People play this music movement by turning the part you're designing. Its axis lies along y, with the handle on the negative side. It turns in a 3.1 mm hole at y −60.2 to −59.0 and a 2.6 mm hole at y −43.5 to −42.3, and must not pull out. Between them a plastic hub with a 2.42 mm bore is pressed on, from y −50.2 to −43.7, and takes the drive. The box wall fills y −61 to −69. Outside it a knob, 8 mm in diameter and 15 mm long, must spin freely and stay on; its bore is 2.6 mm for the inner 8 mm and 4.8 mm beyond. The table is 22.5 mm below the axis. Playing takes up to 5 N at the knob, and someone may lean on it with 20 N. Used indoors, 100,000 a year.

A 3 mm rod of 23MnB4 bolt steel, bent twice and nickel plated, gives shaft, arm and knob pin in one piece. The steel is left soft enough to bend and to rivet.

The throw is 14.5 mm. A longer one would ease the hand, but the knob already comes within 22.5 − 14.5 − 4 = 4 mm of the table. The arm lies at y −81.5, well outside the wall.

Leaning with 20 N at mid-knob bends the rod most at the front bearing: 20 × 33 mm = 660 N mm, or 250 MPa in the 3 mm section.

Both ends are turned down to 2.5 mm. At the inner end this leaves a shoulder for the hub at y −50.2, a knurled seat and the rear journal. A 1.9 mm groove behind the rear bearing takes a clip. At the outer end the knob spins on a journal 8.2 mm long, and a 1.6 mm stub is riveted over a small washer inside the knob's wider bore.

The part in OpenSCAD (millimetres):

```openscad
// Crank. Its own z is the product's y. Before riveting, the head's metal stands on as part of the stub.

$fn = 96;
eps = 0.01;

FLOAT = 0.2;
BRACKET_T = 1.2;
BACK_Y = -43.5;
REAR_Y = BACK_Y + BRACKET_T;
LEAD_IN = 0.2;
ROD_D = 3;
ROD_BEND = 3;
THROW = 14.5;
THROW_Y = -81.5;
CRANK_HUB_Y = -50.2;
KNOB_Y = THROW_Y - 3.7;
KNOB_LAND = 8;
SPIGOT_D = 2.5;  // both ends of the rod are turned down: hub and knob bear on the shoulders
KNOB_SHOULDER = KNOB_Y + FLOAT / 2;
WASHER_Y = KNOB_Y - KNOB_LAND - FLOAT / 2;
WASHER_T = 0.3;
STUB_D = 1.6;
HEAD_D = 2.4;
HEAD_H = 0.4;
CLIP_GROOVE = 1.9;
CLIP_T = 0.5;
CLIP_PLAY = 0.05;
TAIL_Y = REAR_Y + CLIP_T + 1;
staked = true;

d = staked ? HEAD_D : STUB_D;
h = staked ? HEAD_H : HEAD_H * pow(HEAD_D / STUB_D, 2);

// Quarter bend in the xz plane, from angle a to a + 90
module bend(a) {
    rotate([90, 0, 0])
        rotate(a)
            rotate_extrude(angle = 90)
                translate([ROD_BEND, 0])
                    circle(d = ROD_D);
}

module rod() {
    translate([0, 0, THROW_Y + ROD_BEND - eps])
        cylinder(d = ROD_D, h = CRANK_HUB_Y - THROW_Y - ROD_BEND + eps);
    translate([ROD_BEND, 0, THROW_Y + ROD_BEND])
        bend(180);
    translate([ROD_BEND - eps, 0, THROW_Y])
        rotate([0, 90, 0])
            cylinder(d = ROD_D, h = THROW - 2 * ROD_BEND + 2 * eps);
    translate([THROW - ROD_BEND, 0, THROW_Y - ROD_BEND])
        bend(0);
    translate([THROW, 0, KNOB_SHOULDER])
        cylinder(d = ROD_D, h = THROW_Y - ROD_BEND - KNOB_SHOULDER + eps);
}

// Tail: knurled seat of the hub, rear journal and groove for the clip
module tail() {
    rotate_extrude()
        polygon([
            [0, CRANK_HUB_Y - eps],
            [SPIGOT_D / 2, CRANK_HUB_Y - eps],
            [SPIGOT_D / 2, REAR_Y - CLIP_PLAY],
            [CLIP_GROOVE / 2, REAR_Y - CLIP_PLAY],
            [CLIP_GROOVE / 2, REAR_Y + CLIP_T],
            [SPIGOT_D / 2, REAR_Y + CLIP_T],
            [SPIGOT_D / 2, TAIL_Y - LEAD_IN],
            [SPIGOT_D / 2 - LEAD_IN, TAIL_Y],
            [0, TAIL_Y]
        ]);
}

// The knob's journal, the stub for the washer, and its head
module journal() {
    rotate_extrude()
        polygon([
            [0, KNOB_SHOULDER + eps],
            [SPIGOT_D / 2, KNOB_SHOULDER + eps],
            [SPIGOT_D / 2, WASHER_Y],
            [STUB_D / 2, WASHER_Y],
            [STUB_D / 2, WASHER_Y - WASHER_T],
            [d / 2, WASHER_Y - WASHER_T],
            [d / 2, WASHER_Y - WASHER_T - h],
            [0, WASHER_Y - WASHER_T - h]
        ]);
}

module crank() {
    union() {
        rod();
        tail();
        translate([THROW, 0, 0])
            journal();
    }
}

crank();
```
